- Clamps the ears of 19 inch rack equipment to the posts, and is started half blind with one hand.
- Datum: front face of the ear. The ear is 1.5 to 3 mm thick, with a slot 7 mm wide.
- Screws into 10-32 UNF class 2B rails or floating cage nuts, minor diameter 3.96 to 4.17 mm. The nut's thread can end as far as 12 mm behind the datum.
- Neighbouring screws are as close as 12.7 mm, centre to centre.
- Room: 20 mm behind the datum, 3.5 mm in front.
- Turned by a No. 2 cross-tip driver (PH2), from the front.
- Tightened to 3 N m, with scatter to 3.4 N m, which puts about 3.5 kN of tension in it. Equipment pulls with up to 770 N.
- Dry indoor air; ten refits; must look black beside black panels.
- 5,000,000 a year, at 10 cents each or less.

Started blind, the screw needs a guide before its thread bites. A plain 3.7 mm pilot, 1.8 mm long, enters the smallest 3.96 mm bore, and a 15 degree cone leads into the thread.

The truss head is 11.2 mm across: its flat still overlaps the slot by 0.48 mm when the thread lies against one side, and neighbouring heads clear by 1.5 mm. A 1.19 mm neck ends the thread inside the thinnest ear. Full thread reaches 14.2 mm, beyond the deepest nut.

At this volume and price it is cold headed from 23MnB4 wire and thread rolled, then hardened to 32 HRC, because clamp and twist put about 360 MPa into the thread. Black oxide and oil add almost no thickness to it.

The cross recess is drawn with upright wing ends, and a cone below seats the driver's point. Cold heading does not call for upright ends, because the punch shapes the recess: before tooling, change to a standard ISO 4757 H2 punch, whose wing ends slope 26.5 degrees from the axis, and redraw the recess. Its flanks are the weak spot and need a torque test.

The part in CadQuery (millimetres):

```python
"""Rack screw."""

from math import radians, sqrt, tan
import cadquery as cq

INCH = 25.4
THREAD_D = 4.76  # class 2A: 4.65 to 4.80
PITCH = INCH / 32
BLANK_D = 4.25  # the neck, and the shank before it is rolled: the pitch diameter, 4.21 to 4.29 in class 2A
ROOT_D = 3.8  # class 2A: 3.88 at most
LENGTH = 17.0  # under the head, with the pilot
NECK_L = 1.5 * PITCH  # the thread ends inside a 1.5 ear, so the head seats first
NECK_R = 0.4
PILOT_D = 3.7
PILOT_L = 1.8
TIP_R = 0.2
LEAD_ANGLE = 15  # of the blank's cone behind the pilot, on which the thread runs out
HEAD_D = 11.2
HEAD_H = 3.2  # to the dome's crown, which the recess takes away
RIM_R = 0.5
RECESS_SPAN = 4.7
WING_W = 1.1
CORE_W = 2.8  # between the bevels of opposite lobes
DRAFT = 2  # ISO 4757 flanks have 4
WING_R = 0.2
LOBE_R = 0.3  # bevels instead of fully round lobes leave each blade 0.8 mm2 of flank
LIP_R = 0.2
WING_FLOOR = 0.8  # the wings' upright ends guide the driver at the mouth and end on a floor
FLOOR_R = 0.1
SEAT_D = 2.29  # where the two cones meet
SEAT_Z = 0.5
SEAT_ANGLE = 26.5  # from the axis
POINT_ANGLE = 28  # from the flat
SEAT_TOP_D = SEAT_D + 2 * (WING_FLOOR - SEAT_Z) * tan(radians(SEAT_ANGLE))
PILOT_Z = PILOT_L - LENGTH
LEAD_Z = PILOT_Z + (ROOT_D - PILOT_D) / 2 / tan(radians(LEAD_ANGLE))  # the groove begins
THREAD_Z = PILOT_Z + (BLANK_D - PILOT_D) / 2 / tan(radians(LEAD_ANGLE))  # the crest is full
POINT_Z = SEAT_Z - SEAT_D / 2 * tan(radians(POINT_ANGLE))
RIM_X = HEAD_D / 2 - RIM_R
DOME_RISE = HEAD_H - 2 * RIM_R
DOME_R = RIM_R + (RIM_X**2 + DOME_RISE**2) / (2 * DOME_RISE)
DOME_Z = HEAD_H - DOME_R  # the dome's centre


def blank_section():
    """Half section of the headed blank with its thread: pilot, shank, head and the driver's seat."""
    reach = DOME_R / (DOME_R - RIM_R)  # from the rim's centre out to where the rim meets the dome
    return (
        cq.Workplane("XZ")
        .moveTo(0, POINT_Z)
        .lineTo(0, -LENGTH)
        .lineTo(PILOT_D / 2 - TIP_R, -LENGTH)
        .tangentArcPoint((PILOT_D / 2, -LENGTH + TIP_R), relative=False)
        .lineTo(PILOT_D / 2, PILOT_Z)
        # Rolled thread, plain at its crests, which rise from the lead cone over one turn
        .lineTo(ROOT_D / 2, LEAD_Z)
        .lineTo(THREAD_D / 2, THREAD_Z)
        .lineTo(THREAD_D / 2, -NECK_L)
        .lineTo(BLANK_D / 2, -NECK_L)
        .lineTo(BLANK_D / 2, -NECK_R)
        .tangentArcPoint((BLANK_D / 2 + NECK_R, 0), relative=False)
        .lineTo(RIM_X, 0)
        .tangentArcPoint((RIM_X * reach, DOME_Z + (RIM_R - DOME_Z) * reach), relative=False)
        .tangentArcPoint((SEAT_TOP_D / 2, DOME_Z + sqrt(DOME_R**2 - (SEAT_TOP_D / 2) ** 2)), relative=False)
        .lineTo(SEAT_TOP_D / 2, WING_FLOOR)
        .lineTo(SEAT_D / 2, SEAT_Z)
        .close()
    )


def cross(inset):
    """Section of the recess, with its walls moved inward by the inset."""
    span, wing, core = (size - 2 * inset for size in (RECESS_SPAN, WING_W, CORE_W))
    ends = ">X or <X or >Y or <Y"
    return (
        cq.Sketch()
        .rect(span, wing)
        .rect(wing, span)
        .rect(core, core, angle=45)
        .clean()
        .vertices(f"not ({ends})")
        .fillet(LOBE_R + inset)
        .reset()
        .vertices(ends)
        .fillet(WING_R - inset)
        .reset()
    )


def cross_punch():
    """The four wings of the recess and the bevelled core between them."""
    depth = HEAD_H - WING_FLOOR
    return (
        cq.Workplane("XY", origin=(0, 0, WING_FLOOR))
        .placeSketch(cross(depth * tan(radians(DRAFT))), cross(0).moved(cq.Location(cq.Vector(0, 0, depth))))
        .loft()
        .faces("<Z")
        .edges()
        .fillet(FLOOR_R)
    )


screw = blank_section().revolve(360, (0, 0, 0), (0, 1, 0)).cut(cross_punch())
# The recess's mouth in the dome
screw = screw.edges().filter(lambda e: e.BoundingBox().zmin > HEAD_H / 2).fillet(LIP_R)

result = screw
```
